Operators with wet gloves will press these keys, and xylene will be splashed on them. The part covers a switch board on a sloping plastic console.

Datum: centre of the board's upper face. The board is 284 x 74 x 1 mm, with corners rounded to 4 mm, and lies on the console, whose wall is 3 mm thick. Holes can be drilled in the console outside the board. There are 26 switches, up to 2 mm high, 0.4 mm travel, about 3 N:
- y 23: x 0, ±58, ±116
- y -1 and -18: x -127 to -59 in steps of 17, and x -33, 54
- (10.5, -1), (10.5, -18), (-7, -9.5), (28, -9.5)
- y -1: x 82, 102, 122

Liquid must not reach the board from above, and the operator must feel where each key is. The cover should go on without tools. Quantity: 400 a year.

Xylene swells most rubbers, so the mat is moulded in FKM, in one piece without openings.

It measures 294 x 84 mm. A recess 1 mm deep takes the board, and the rim round it rests on the console. Over each switch is a pocket 15 mm square with a key 11 mm square in its roof. The key is 2 mm thick, begins 2.3 mm above the board and stands 1.2 mm proud of the mat. It must sink 0.7 mm, 0.3 mm to its switch and 0.4 mm with it, so the 2 mm of skin round each key is thinned from below to 0.3 mm. At a modulus of 6 MPa it adds about 3 N to the switch's 3 N. With a skin 0.8 mm thick and 1 mm wide, to move a 13 mm key so far as a block takes about 35 N. The soft key bows instead, and keys 27 or 32 mm long can miss their switch when pressed near an end. The closest keys are at 17 mm pitch, which leaves 2 mm walls between pockets to hold the mat up.

A key squeezes the air in its pocket by about a quarter, and if the air were shut in, that would add about 5 N. Three grooves under the mat, 2 mm wide and 0.5 mm deep, therefore join the pockets and lead to the board's edge, inside the rim.

Eight pegs are moulded into the rim. Their 3 mm stems are as long as the console wall is thick, and 4 mm barbs with tapered tips squeeze through 3 mm holes and catch behind. They hold the rim down along both long sides and need no screws.

They do not seal it. The stems do not pull, the pegs are 90 mm apart and the ends have none, so liquid that runs down the console can creep under the rim to the board. A bead of fluorosilicone sealant therefore goes under the rim all round, before the mat is pressed on. Plastic and rubber are both primed, as neither bonds well without. The bead comes from a squeeze tube, so the mat still goes on without tools, but it must cure before the console gets wet, and a new mat needs a new bead.

The part in CadQuery (millimetres):

```python
"""Key mat. Its rim is pressed onto a bead of fluorosilicone sealant."""

import cadquery as cq

SIDES = (-1, 1)
THIN = 1
DECK_WALL = 3
KEYPAD_SIZE = (284, 74)
KEY_MAT = 3.1
KEY_RIM = 5
KEY_PEGS = [(x, s * (KEYPAD_SIZE[1] + KEY_RIM) / 2) for x in (-135, -45, 45, 135) for s in SIDES]
KEY, POCKET = 11, 15
SKIN = 0.3                  # round each key, so that it sinks as a block
VENTS = (23, -2, -17)       # air grooves that join the pockets
KEYS = ([(58 * i, 23) for i in range(-2, 3)]
        + [(-127 + 17 * i, y) for y in (-1, -18) for i in range(5)]
        + [(x, y) for x in (-33, 54) for y in (-1, -18)]
        + [(10.5, -1), (10.5, -18), (-7, -9.5), (28, -9.5)]
        + [(x, -1) for x in (82, 102, 122)])


def slab(length, width, radius, z0, z1, place=(0, 0)):
    """A rounded rectangle, raised from z0 to z1 at its place."""
    return (
        cq.Workplane("XY", origin=(*place, z0))
        .rect(length, width)
        .extrude(z1 - z0)
        .edges("|Z")
        .fillet(radius)
    )


barb = -THIN - DECK_WALL
peg = (
    cq.Workplane("XZ")
    .polyline([(0, -THIN), (1.5, -THIN), (1.5, barb), (2, barb), (1, barb - 3), (0, barb - 3)])
    .close()
    .revolve(360, (0, 0), (0, 1))
)
pegs = cq.Workplane("XY").pushPoints(KEY_PEGS).eachpoint(lambda loc: peg.val().moved(loc))

result = (
    slab(*[v + 2 * KEY_RIM for v in KEYPAD_SIZE], 6, -THIN, KEY_MAT)
    .cut(slab(*[v + 0.6 for v in KEYPAD_SIZE], 4, -THIN, 0))
    .union(pegs)
)
for y in VENTS:
    result = result.cut(slab(KEYPAD_SIZE[0] + 0.4, 2, 0.5, 0, 0.5, (0, y)))
for place in KEYS:
    pocket = slab(POCKET, POCKET, 5, 0, KEY_MAT - SKIN, place)
    key = slab(KEY, KEY, 3, 2.3, KEY_MAT + 1.2, place)
    result = result.cut(pocket).union(key)
```
